- Cover for the upper flank of a long, tapering steel arm that people walk past. It hides the bare sheet and must not hurt if brushed against.
- Datum: rear lower corner of the area to cover. A rubber-edge carrier lies along the bottom, at height 0. End caps stand at 0 and 2,120 mm.
- The arm's top edge falls in a straight line from 97 mm at the rear to 10 mm at the front.
- M3 threads in the steel, as length and height: 30 and 44.9; 580 and 33.6; 1,130 and 22.3; 1,680 and 11.0 mm.
- The same piece should fit either flank.
- The hall drifts between 18 and 26 °C.
- No load but knocks. 80 a year.

With no load to carry, looks, edges and growth with heat decide. I take 3 mm ABS sheet in its own off-white colour. It needs no paint, a scratch doesn't show metal, and it is softer to brush against than steel.

The outline is a long wedge, 2,119 mm long, which leaves 0.5 mm at each end cap and along the bottom. It tapers from 96.5 mm to 9.5 mm with the arm.

ABS grows roughly 0.07 mm per metre and kelvin more than steel. From the middle of the screw row to its outer holes is 1,025 mm, so 4 K either way moves them by about 0.29 mm. The holes are 4.2 mm for M3 screws, which allows 0.6 mm, and the 5.7 mm button heads still cover them.

The panel is flat, with plain holes right through, so one part serves both flanks. It is routed from sheet, since 80 a year wouldn't pay for a mould over 2 m long, and a laser would melt and brown the edges and give off poisonous fumes. Square edges can scratch, so all of them are broken by 0.3 mm with a scraper after routing; the model doesn't show this.

A fifth hole, at 2,080 mm and 5 mm high, holds the front end. Without it the last 440 mm has no screw, and a pull of only 0.1 N bends its tip about 24 mm off the steel, where it can catch a sleeve or a finger. With it 40 mm is free, and a pull of 1 N bends the tip by only about 0.4 mm. The steel has no thread there yet: I ask the arm's designer for an M3 thread behind this hole on each flank. It must be drilled after folding, since the bend into the arm's top starts only 0.6 mm above the thread's middle.

The model, in FreeCAD:

```python
"""Side panel."""

import math
import FreeCAD as App
import Part
from FreeCAD import Vector

COVER_X, ARM_REAR_H, ARM_FRONT_H = (-1510, 610), 167, 80
PANEL_T = 3
EDGE_Z = (45, 70)
ARM_SLOPE = math.degrees(math.atan2(ARM_REAR_H - ARM_FRONT_H, COVER_X[1] - COVER_X[0]))


def arm_top(x):
    return ARM_REAR_H - (x - COVER_X[0]) * math.tan(math.radians(ARM_SLOPE))


def drill(shape, places, d, depth):
    """Holes into the work, down from each place."""
    return shape.cut([Part.makeCylinder(d / 2, depth, place - Vector(0, 0, depth)) for place in places])


def wall(t, *corners):
    """A flat wall on the XY plane."""
    points = [Vector(x, y, 0) for x, y in corners]
    outline = Part.makePolygon(points + points[:1])
    return Part.Face(outline).extrude(Vector(0, 0, t))


COVER_L = COVER_X[1] - COVER_X[0]
PANEL_HOLES = [(x, (arm_top(COVER_X[0] + x) - EDGE_Z[1] - 6) / 2) for x in (30, 580, 1130, 1680)] + [(2080, 5)]  # the last one holds the narrow front end

height = lambda x: arm_top(COVER_X[0] + x) - EDGE_Z[1]
# all edges are broken by 0.3 after routing
panel = wall(PANEL_T, (0.5, 0.5), (COVER_L - 0.5, 0.5), (COVER_L - 0.5, height(COVER_L)), (0.5, height(0)))
panel = drill(panel, [Vector(x, y, PANEL_T) for x, y in PANEL_HOLES], 4.2, PANEL_T)  # wide, for the plastic grows more than the arm

result = panel
Part.show(result)
```
